This latch anchors the chain of links that closes a vacuum breaker. Let go, it swings and the contacts open. Angles count from the line from its pivot to the half-shaft, latch set, seen from the front.

- Pivot: a 16 mm shaft that turns with it.
- Links: on a 10 mm pin at 180°, 40 mm out, with 12.5 mm between them. They pull with an estimated 560 N on a 33 mm arm, clockwise.
- Half-shaft: 16 mm, axis 58.5 mm out. It blocks the latch until it is turned and its 16 mm wide notch lets the latch pass.
- Tripped, the latch has swung 44.8° clockwise. It must hold the half-shaft open until it is back.
- Stops touch it at 61.6° anticlockwise, 48 mm out, and at 38.9° clockwise, 42 mm out.
- Return spring: hooks on a 5 mm pin pressed into the latch, 22 mm out, 17° anticlockwise.
- 10,000 operations, unserviced. 1,200 a year.

The latch has to rest on the half-shaft, pass it, and then keep it from closing too early. A sector of 58 mm radius does all three. It passes the half-shaft's axis with 0.5 mm to spare.

Its leading flank lies at asin(8/58.5) = 7.9°, where it just touches the 16 mm half-shaft. The load there is 560 N x 33/58 = 319 N.

The other flank lies at 60.6°, 1° before its stop. After a swing of 44.8° the rim still reaches 15.9° past the half-shaft's axis, and the half-shaft itself takes up 7.9°. A narrower sector could let it drop back behind the latch, which then couldn't reset.

The plate is 12 mm thick, which leaves 0.5 mm between the links. It is milled from 42CrMo4 and nitrided, because flank and rim slide under load. Inside corners have a radius of 2.75 mm, to suit a 5 mm cutter. A 4 mm cross hole through the hub pins the latch to its shaft.

The part in build123d (millimetres):

```python
"""Trip latch. Its sector's clockwise flank lands on the half-shaft. Tripped, the rim holds the half-shaft open until the flank has come back past it."""

import math
from build123d import *

UP = (Align.CENTER, Align.CENTER, Align.MIN)
RIGHT, LEFT, REAR, FRONT, ABOVE, BELOW = (Vector(v) for v in ((1, 0, 0), (-1, 0, 0), (0, 1, 0), (0, -1, 0), (0, 0, 1), (0, 0, -1)))
ZERO = Vector(0, 0)


def polar(radius, angle):
    return Vector(radius, 0).rotate(Axis.Z, angle)


def heading(v):
    return math.degrees(math.atan2(v.Y, v.X))


def knee(a, from_a, b, from_b):
    """The joint of two links that are pinned at a and b, left of the line from a to b."""
    span = (b - a).length
    return a + polar(from_a, heading(b - a) + math.degrees(math.acos((from_a**2 + span**2 - from_b**2) / (2 * from_a * span))))


HAND = Vector(-130, 340)
MAIN = Vector(126, 340)
PIN_D = 10
EYE_T = 12
MAIN_SWING = 40
ROLLER_D = 24
CROSS_PIN = 4
HOOK_PIN = 5
MODULE = 2
PINION_TEETH = 26
GEAR_TEETH = 60
CAM = HAND + Vector(MODULE * (PINION_TEETH + GEAR_TEETH) / 2, 0)
MAIN_LINK = 132
LATCH_LINK = 122
OUTPUT_R = 55
OUTPUT_ANGLE = 110
LATCH, LATCH_ARM, LATCH_TAIL, LATCH_SET = Vector(25, 266), 40, 58, 22
LATCH_LAP = 8
HALF_D = 16
HALF_CLEAR = 0.5
MILLED = 2.75
HUB_R = 14


def output_pin(closed=0):
    return MAIN + polar(OUTPUT_R, OUTPUT_ANGLE - closed)


def latched_roller(closed, beyond=0):
    """The cam roller's centre while the trip latch is set."""
    return knee(LATCH - polar(LATCH_ARM, LATCH_SET + beyond), LATCH_LINK, output_pin(closed), MAIN_LINK)


def landing(radius):
    """How many degrees before a half-shaft's axis a latch face comes to rest on it."""
    return math.degrees(math.asin(HALF_D / 2 / (radius + HALF_CLEAR)))


CAM_HIGH = (latched_roller(MAIN_SWING) - CAM).length - ROLLER_D / 2
ROLLER = knee(CAM, CAM_HIGH + ROLLER_D / 2, output_pin(), MAIN_LINK)
LATCH_PIN = knee(LATCH, LATCH_ARM, ROLLER, LATCH_LINK)
LATCH_SWING = LATCH_SET - heading(LATCH - LATCH_PIN)
LATCH_FLANKS = (landing(LATCH_TAIL), landing(LATCH_TAIL) + LATCH_SWING + LATCH_LAP)
LATCH_HOOK = polar(22, 17)


def drill(d, *points):
    with Locations(*(points or [ZERO])):
        Cylinder(d / 2, 1200, mode=Mode.SUBTRACT)


def bore(d, at, way, depth):
    with Locations(Plane(at, z_dir=way)):
        Cylinder(d / 2, depth, align=UP, mode=Mode.SUBTRACT)


def cross_hole(d, z, angle=0):
    bore(d, polar(-30, angle) + ABOVE * z, polar(1, angle), 60)


def arm(*eyes):
    """Circles (centre, radius), each joined to the next by its tangents."""
    webs = []
    for (a, ra), (b, rb) in zip(eyes, eyes[1:]):
        way, spread = heading(b - a), math.degrees(math.acos((ra - rb) / (b - a).length))
        webs.append([a + polar(ra, way - spread), b + polar(rb, way - spread), b + polar(rb, way + spread), a + polar(ra, way + spread)])
    with BuildSketch() as sketch:
        for web in webs:
            Polygon(*web, align=None)
        for centre, radius in eyes:
            with Locations(centre):
                Circle(radius)
    return sketch.sketch


def blended(radius, *shapes):
    """Flat shapes as one, with its inside corners rounded."""
    with BuildSketch() as sketch:
        for shape in shapes:
            add(shape)
        face = sketch.face()
        fillet([v for v in face.vertices() if sum(face.is_inside(Vector(v) + polar(0.05, a)) for a in range(0, 360, 15)) > 13], radius)
    return sketch.sketch


start, end = LATCH_FLANKS
with BuildSketch() as sector:
    with BuildLine():
        rim = ThreePointArc(*[polar(LATCH_TAIL, a) for a in (start, (start + end) / 2, end)])
        Polyline(rim @ 1, ZERO, rim @ 0)
    make_face()
with BuildPart() as part:
    extrude(blended(MILLED, arm((Vector(-LATCH_ARM, 0), 9), (ZERO, HUB_R)), sector.sketch, arm((ZERO, 10), (LATCH_HOOK, 6))), EYE_T, dir=ABOVE)
    drill(HALF_D)
    drill(PIN_D, (-LATCH_ARM, 0))
    drill(HOOK_PIN, LATCH_HOOK)
    cross_hole(CROSS_PIN, EYE_T / 2, 90)

result = part.part
```
